Takes 1200 A from four circuits to a module's DC minus terminal. Origin: middle of the base's underside; mm.

- Circuits centred at y = ±20.25, ±60.75. Landings at z = 4.18: x = -20 to -1, 12 to 19 behind each centre; 300 A each, joined from above.
- Run close over the plus plate (x = 3.6 to 14.3, widening to -3.1); insulation on it ends at z = 12.14.
- Plus neck: inner face x = 12.3, y = 18 to 46.5. Stay close for low inductance; a wall fills x = 10.6 to 12, y = 12 to 64, above z = 14.5.
- Output bar, fitted later: x = -13 to -11, y up to 48.15, underside z = 8 over these landings.
- Frame: inside to y = 81.6, top z = 18.5.
- Leave the cover at x = 11; once the cover is on, epoxy anchors the neck in it. M8 screw at 0 / 74.5, face z = 36.8; its nut enters from above after the cover.
- 100 N upward; heat must not strain the joints.
- 50,000 a year.

Low inductance sets the layout: a flat plate on the insulation, then an upright wall beside the plus neck. The wall stands at x = 9.3, 2 mm from the plus neck's face, and runs forward to y = 26, so the two lap for 20.5 mm. Above, two 30° bends carry the neck out to x = 11.

The bar is 2 mm copper from a progressive die, nickel plated. The plate is 14.3 mm wide where the two front circuits feed it, and 10.3 mm at the relief beside the bend: 600 A in 20.6 mm². Behind the output bar it widens.

Each leg steps down to a foot 6 mm wide, with 4 mm of flat for the joint. The step flexes as the bar warms. The feet pass 1.8 mm under the output bar.

The tab, 18 mm wide with an 8.8 mm hole, stays upright until the nut is in, then folds over it. The neck reaches out over the frame only above z = 20.5.

The part in build123d (millimetres):

```python
"""Minus bar."""

from math import copysign, radians, tan
from build123d import *

BASE_T = 3
CASE_W = 89
CASE_L = 172
PLAY = 0.25
RIDGE_Z = 34.8
RIDGE_WALL = 1.5
CUT_Z = 26.7
SLEEVE_Z = CUT_Z - RIDGE_WALL
BARRIER_X = 11.3
BAR_T, BAR_R, TAB_Z, TAB_TIP, TAB_MARGIN, TAB_HOLE, CORNER_R = 2, 1.6, 36.8, 10, 9, 8.8, 0.8
BEND_R = BAR_R + BAR_T / 2
MINUS_X = 11
PLUS_X = 13.3
MINUS_YS = [74.5]
SUBSTRATE_PITCH = 40.5
SUBSTRATES = 4
SUBSTRATE_YS = [SUBSTRATE_PITCH * (n - (SUBSTRATES - 1) / 2) for n in range(SUBSTRATES)]
SOLDER_T = 0.2
COPPER_T = 0.3
CERAMIC_T = 0.38
BACK_Z = BASE_T + SOLDER_T
CERAMIC_Z = BACK_Z + COPPER_T
TRACK_Z = CERAMIC_Z + CERAMIC_T
CHIP_Z = TRACK_Z + COPPER_T
GAP = 1
FOOT_W, PLUS_FOOT_W, FOOT_Y, WELD_L = 6, 7, 18.6, 4  # FOOT_Y: a foot's outer edge, from its substrate's middle
MINUS_LEGS, PLUS_LEGS = [[(y + FOOT_Y - width, y + FOOT_Y) for y in SUBSTRATE_YS] for width in (FOOT_W, PLUS_FOOT_W)]
OUTPUT_LEGS = [(y - FOOT_Y, y - FOOT_Y + FOOT_W) for y in SUBSTRATE_YS]
FOOT_Z = CHIP_Z + BAR_T / 2
SPACER_T = 0.76
PLUS_Z = FOOT_Z + 2 * BEND_R  # middle planes of the plates
MINUS_Z = PLUS_Z + BAR_T + SPACER_T
STEP_X = -8.2  # a minus leg is a relief step
MINUS_TOE_X = STEP_X - BEND_R - WELD_L
PLATE_X = -4.6
WIDE_X = -11
FLARE = 6
MINUS_ROOT = (26, 80.8)
ROOT_Z = 17
OVERHANG_Z = 20.5
LAP_X, LAP_Z, JOGGLE_Z, JOGGLE_ANGLE = 2 * BARRIER_X - PLUS_X, 24.4, 26, 30  # the minus neck is set in, to lap the plus one
JOGGLE = [(LAP_X, JOGGLE_Z), (MINUS_X, JOGGLE_Z + (MINUS_X - LAP_X) / tan(radians(JOGGLE_ANGLE)))]
WEB_Z = 8
SLIT = 1.8


def span(ys, margin):
    """From a margin before the first place to a margin past the last."""
    return ys[0] - margin, ys[-1] + margin


def bent_strip(path, width, thickness=BAR_T, radius=BAR_R):
    """Strip bent along a middle line of (x, z)."""
    with BuildPart() as strip:
        with BuildSketch(Plane.XZ):
            with BuildLine():
                FilletPolyline(path, radius=radius + thickness / 2)
            trace(line_width=thickness)
        extrude(amount=width / 2, both=True)
    return strip.part


def upright_z(x):
    """The height of a tab's tip before it is folded."""
    return TAB_Z - BAR_T / 2 + (radians(90) - 2) * BEND_R + abs(x) + TAB_TIP


def neck(x, ys, start, outline, folded):
    """The upright part of a bar, from its lower bends in start to its tab, which is folded after the cover is on."""
    high = TAB_Z - BAR_T / 2
    tip = (-copysign(TAB_TIP, x), high) if folded else (x, upright_z(x))
    with BuildPart() as upright:
        add(bent_strip(start + [(x, high)] * folded + [tip], CASE_L))
        with BuildSketch(Plane.YZ) as side:
            Polygon(*outline, align=None)
            fillet(side.vertices().filter_by_position(Axis.Y, WEB_Z, RIDGE_Z), CORNER_R)
        extrude(amount=CASE_W / 2, both=True, mode=Mode.INTERSECT)
        ends = [Vector(tip[0], y, tip[1]) for y in span(ys, TAB_MARGIN)]
        fillet([upright.edges().sort_by_distance(end)[0] for end in ends], CORNER_R)
        with BuildSketch(Plane.XY.offset(high) if folded else Plane.YZ.offset(x)):
            with Locations([(0, y) if folded else (y, tip[1] - TAB_TIP) for y in ys]):
                Circle(TAB_HOLE / 2)
        extrude(amount=BAR_T, both=True, mode=Mode.SUBTRACT)
    return upright.part


def neck_outline(x, ys, root):
    """A DC neck from the side, as (y, z): the plus one flares toward its root, the minus one laps it and reaches out over the frame."""
    near, far = span(ys, TAB_MARGIN)
    overhang = [(root[1], OVERHANG_Z), (far, OVERHANG_Z)] if far > root[1] else []
    shoulder = [(near, LAP_Z), (root[0], LAP_Z)] if overhang else [(near, SLEEVE_Z), (root[0], ROOT_Z)]
    return [(root[1], CHIP_Z), *overhang, (far, upright_z(x)), (near, upright_z(x)), *shoulder, (root[0], CHIP_Z)]


def stubs(legs, edge, bend):
    """Corners of a plate's left edge, from the back, with a stub up to each leg's bend."""
    return [corner for a, b in reversed(legs) for corner in ((edge, b), (bend, b), (bend, a), (edge, a))][:-1]


def minus_plan():
    """The minus plate from above; it widens to the left where the neck takes its right edge."""
    (front, back), root, right = MINUS_ROOT, LAP_X - BEND_R, PLUS_X - BEND_R - GAP
    left, start, end = stubs(MINUS_LEGS, PLATE_X, STEP_X + BEND_R), OUTPUT_LEGS[-1][1] + GAP, MINUS_LEGS[-1][0] - SLIT
    wing = [(PLATE_X, end), (WIDE_X, end - FLARE), (WIDE_X, start + FLARE), (PLATE_X, start)]
    return [(right, MINUS_LEGS[0][0]), (right, front - FLARE), (root - GAP, front - SLIT), (root - GAP, front),
            (root, front), (root, back), (root - GAP, back), *left[:4], *wing, *left[4:]]


MINUS_BAR = (MINUS_X, JOGGLE, MINUS_YS, LAP_X, MINUS_ROOT, MINUS_Z, minus_plan(), MINUS_LEGS, STEP_X)


def dc_bar(x, joggle, ys, root_x, root, z, corners, legs, leg_x, leg, folded):
    bends = leg_x + BEND_R, root_x - BEND_R
    with BuildPart() as busbar:
        with BuildSketch(Plane.XY.offset(z)) as plan:
            Polygon(*corners, align=None)
            fillet([corner for corner in plan.vertices() if all(abs(corner.X - bend) > PLAY for bend in bends)], CORNER_R)
        extrude(amount=BAR_T / 2, both=True)
        with Locations([(0, sum(edges) / 2) for edges in legs]):
            add(leg)
        add(neck(x, ys, [(root_x - BEND_R - GAP, z), (root_x, z), *joggle], neck_outline(x, ys, root), folded))
    return busbar.part


folded = True

step = bent_strip([(PLATE_X, MINUS_Z), (STEP_X, MINUS_Z), (STEP_X, FOOT_Z), (MINUS_TOE_X, FOOT_Z)], FOOT_W)

result = dc_bar(*MINUS_BAR, step, folded)
```
